Two boxes at the rear of a carving robot's base join the control cabinet's cables to those inside the arm. Both use the same housing. The origin is the middle of its underside.

- It stands on a machined iron ledge with four M6 threads at ±46, ±26 mm, and a fifth, for earth, at 20, 50. Flange sealant between the two faces keeps slurry out of the screw and post holes, which go right through the floor. Cables rise through a 72 mm hole in the middle, which a grommet seals.
- The next box stands 184 mm away, in y.
- Two panel sockets of size 24B face −x. Each needs a 112 × 35 mm opening, a flat for its 140 × 43.4 mm flange, and four M4 screws at 130 × 32 mm.
- One of the boxes holds a 104 mm square circuit board on M3 posts at ±46, ±46. With its cable loops it needs 145 mm of inside height.
- A flat lid with a gasket closes the top.
- IP65, in stone slurry.
- 600 a year.

Sealing, earthing and two heavy sockets all want solid metal. A folded sheet box would need welded seams, a thick socket panel and added threads; a casting has them in one piece. A356 resists the wet, and at 600 a year a sand mould is cheaper to start than a die.

The box is about 148 mm square at its rim and 160 high, with 6 mm walls. It widens upward by 1° a side, so the core lifts out of the open top. Posts in the corners carry the lid's M5 screws at ±65 mm.

The −x wall is thickened to at least 11 mm and milled flat, so the M4 threads have depth and the sockets' gaskets a true face. Both sockets stand upright, side by side, 64 mm apart. The floor is 10 mm thick and spot-faced to 8 under screws and posts, which gives the earth lug bare metal.

The part in build123d (millimetres):

```python
"""Terminal box."""

import math
from functools import cache
from typing import NamedTuple
from build123d import *

STOCK = 4  # machining stock on castings
SQUEEZE = 0.8  # what is left of a flat gasket's thickness under its screws
PITCH = {3: 0.5, 4: 0.7, 5: 0.8, 6: 1, 8: 1.25, 10: 1.5, 12: 1.75, 16: 2, 20: 2.5, 24: 3}  # ISO 261
CLEAR = {4: 4.5, 5: 5.5, 6: 6.6, 8: 9, 10: 11, 12: 13.5, 16: 17.5, 20: 22, 24: 26}  # ISO 273
HEAD = {3: (5.5, 2.5), 4: (7, 3), 5: (8.5, 4), 6: (10, 5), 8: (13, 6), 10: (16, 8), 12: (18, 10), 16: (24, 14), 20: (30, 17)}  # ISO 4762: head, key
WASHERS = {6: (6.4, 12, 1.6), 8: (8.4, 16, 1.6), 10: (10.5, 20, 2)}  # ISO 7089: bore, outside, thickness
POINT = math.tan(math.radians(31))  # a 118 degree drill point, per mm of radius


def up(z, x=0, y=0):
    return Plane((x, y, z), (1, 0, 0), (0, 0, 1))


def down(z, x=0, y=0):
    return Plane((x, y, z), (1, 0, 0), (0, 0, -1))


def behind(x, y=0, z=0):
    return Plane((x, y, z), (0, 0, 1), (-1, 0, 0))


def shifted(plane, x, y):
    return Plane(plane.from_local_coords((x, y)), plane.x_dir, plane.z_dir)


def corners(x, y):
    return [(x, y), (-x, y), (-x, -y), (x, -y)]


class Seat(NamedTuple):
    """A round machined face, recess or bore, from its floor up to depth. core: the hole that is there before; lead: the chamfer of a fit."""
    floor: Plane
    d: float
    depth: float = STOCK + 1
    core: float = 0
    lead: float = 0

    def solids(self):
        r, lead, inner = self.d / 2, self.lead, max(self.core / 2 - 3, 0)
        return [turned([(inner, 0), (r, 0), (r, self.depth - lead), *([(r + lead, self.depth)] if lead else []), (inner, self.depth)], self.floor)]


class Pocket(NamedTuple):
    """A milled keyway or window with round corners; without a radius, a pad that is faced all over."""
    floor: Plane
    length: float
    width: float
    depth: float = STOCK + 1
    radius: float = 0

    def solids(self):
        with BuildSketch(self.floor) as outline:
            if self.radius == self.width / 2:
                SlotOverall(self.length, self.width)
            elif self.radius:
                RectangleRounded(self.length, self.width, self.radius)
            else:
                Rectangle(self.length, self.width)
        return [Solid.extrude(outline.sketch.face(), self.floor.z_dir * self.depth)]


class Holes(NamedTuple):
    """Holes that are drilled, tapped, reamed or spot-faced to depth. sunk: diameter and depth of a counterbore; lead: of a countersink; fine: the pitch of a fine thread."""
    mouth: Plane
    spots: list
    d: float
    depth: float
    kind: str = "drill"
    sunk: tuple = ()
    lead: float = 0
    fine: float = 0

    def pitch(self):
        return self.fine or PITCH[self.d]

    def drill(self):
        """Diameter and depth of the drill that goes first."""
        if self.kind == "tap":
            return round(self.d - self.pitch(), 2), self.depth + 2 * self.pitch()
        return {"drill": (self.d, self.depth), "spot": (self.d, self.depth), "ream": (self.d - 0.3, self.depth)}[self.kind]

    def solids(self):
        (first, deep), r = self.drill(), self.d / 2
        mouth = [(self.sunk[0] / 2, 0), (self.sunk[0] / 2, -self.sunk[1]), (r, -self.sunk[1])] if self.sunk else [(r + self.lead, 0), *[(r, -self.lead)] * bool(self.lead)]
        below = [(first / 2, -self.depth), (first / 2, -deep)] if deep > self.depth else [(first / 2, -deep)] * (first < self.d)
        hole = turned([(0, 0), *mouth, (r, -self.depth), *below, (0, -deep - POINT * first / 2 * (self.kind != "spot"))])
        return [hole.moved(shifted(self.mouth, *spot).location) for spot in self.spots]

    def threads(self):
        ends = lambda spot, z: list(self.mouth.from_local_coords((*spot, z)))
        return [{"male": False, "d": self.d, "pitch": self.pitch(), "from": ends(s, 0), "to": ends(s, -self.depth)} for s in self.spots]


class Bolting(NamedTuple):
    """Socket screws across a parting face whose z points to the heads. grip: from there to the heads or their washers; sunk: depth of their counterbores."""
    face: Plane
    spots: list
    m: int
    length: float
    grip: float
    sunk: float = 0
    washers: bool = False

    def under_head(self):
        return self.grip + (WASHERS[self.m][2] if self.washers else 0)

    def clear(self):
        wide = WASHERS[self.m][1] + 1 if self.washers else HEAD[self.m][0] + 1.5
        return Holes(self.face.offset(self.grip + self.sunk), self.spots, CLEAR[self.m], self.grip + self.sunk + 0.5, "drill", (wide, self.sunk) if self.sunk else ())

    def tapped(self, through=0):
        return Holes(self.face, self.spots, self.m, (through or math.ceil(self.length - self.under_head())) + 2 * PITCH[self.m], "tap")


BOX = 150
BOX_H = 160
BOX_WALL = 6
BOX_FLOOR = 8
BOX_HOLE = 72
LID_T, GASKET_T = 4, 1.5
GASKET_GAP = SQUEEZE * GASKET_T
BOX_SCREWS = Bolting(up(0), corners(46, 26), 6, 20, BOX_FLOOR)
LID_SCREWS = Bolting(up(BOX_H), corners(65, 65), 5, 16, LID_T + GASKET_GAP)
EARTH_SCREW = Bolting(up(0), [(20, 50)], 6, 20, BOX_FLOOR + 1)
SOCKET_X, SOCKET_Y, SOCKET_Z, SOCKET_DEEP = -79, 32, 80, 16
SOCKET_CUT = (112, 35)
SOCKET_SCREWS = [Bolting(behind(SOCKET_X, side * SOCKET_Y, SOCKET_Z), corners(130 / 2, 32 / 2), 4, 10, 4) for side in (-1, 1)]
BOARD_HOLES = corners(46, 46)


def turned(points, at=Plane.XY, radius=0, only=None):
    """A solid of revolution about the z of a plane, from its (r, z) outline, with its corners rounded: all, or only these."""
    with BuildPart() as piece:
        with BuildSketch(Plane(at.origin, seam := at.x_dir * -0.6 + at.y_dir * 0.8, seam.cross(at.z_dir))):
            Polygon(*points, align=None)
            if radius:
                fillet([v for v in vertices() if v.X > 1 and (only is None or any(math.dist((v.X, v.Y), p) < 0.01 for p in only))], radius)
        revolve(axis=Axis(at.origin, at.z_dir))
    return piece.part.solid()


def boss(at, d, height, draft=1.5):
    """A drafted boss whose top, d across, lies on the plane."""
    return turned([(0, 0), (d / 2, 0), (d / 2 + height * math.tan(math.radians(draft)), -height), (0, -height)], at)


def pad(at, length, width, height, radius=10, draft=2):
    """A drafted pad whose top lies on the plane."""
    with BuildPart() as piece:
        for depth in (0, height):
            more = depth * math.tan(math.radians(draft))
            with BuildSketch(at.offset(-depth)):
                RectangleRounded(length + 2 * more, width + 2 * more, radius + more)
        loft(ruled=True)
    return piece.part.solid()


def hollowed(outside, cores):
    with BuildPart() as casting:
        add(outside)
        add(cores, mode=Mode.SUBTRACT)
    return casting.part


def machined(blank, *features):
    """The blank less its machined features."""
    with BuildPart() as piece:
        add(blank)
        for kinds in (Seat, Pocket, Holes):
            if cuts := [solid for feature in features if isinstance(feature, kinds) for solid in feature.solids()]:
                add(cuts, mode=Mode.SUBTRACT)
    return piece.part


def box_core():
    """The box's inside, between the posts for its lid screws, and the hole in its floor."""
    inside = BOX - 2 * BOX_WALL - 8
    with BuildPart() as room:
        add(pad(down(BOX_FLOOR + 2), inside, inside, BOX_H + STOCK - BOX_FLOOR - 2, 8, 1))
        add([boss(up(BOX_H + 40, *spot), 17, BOX_H + 40, 1) for spot in LID_SCREWS.spots], mode=Mode.SUBTRACT)
        add([boss(down(-30), BOX_HOLE - 1, 45, 1), pad(up(BOX_H + 40), 90, 90, 42)])
    return room.part


def box_body():
    with BuildPart() as box:
        add(pad(down(-STOCK), BOX - 8, BOX - 8, BOX_H + 2 * STOCK, 10, 1))
        add(pad(down(-STOCK, SOCKET_X + 7.5), 19, 116, BOX_H + 2 * STOCK, 4, 1))
    return box.part


@cache
def box_casting():
    return hollowed(box_body(), box_core())


BOX_CUTS = [
    Pocket(down(0), BOX + 20, BOX + 4), Pocket(up(BOX_H), BOX + 24, BOX + 12), *[Holes(up(BOX_FLOOR + 3), spots, 16, 3, "spot") for spots in (BOX_SCREWS.spots + EARTH_SCREW.spots, BOARD_HOLES)],
    BOX_SCREWS._replace(spots=BOX_SCREWS.spots + EARTH_SCREW.spots).clear(), LID_SCREWS.tapped(), Holes(down(0), BOARD_HOLES, 3, BOX_FLOOR + 2, "tap"), Pocket(behind(SOCKET_X, 0, BOX_H / 2), BOX_H + 24, 126, 7),
    *[Pocket(s.face.offset(-SOCKET_DEEP - 2), *SOCKET_CUT, SOCKET_DEEP + 2, 6) for s in SOCKET_SCREWS], *[s.tapped() for s in SOCKET_SCREWS]]

result = machined(box_casting(), *BOX_CUTS)
```
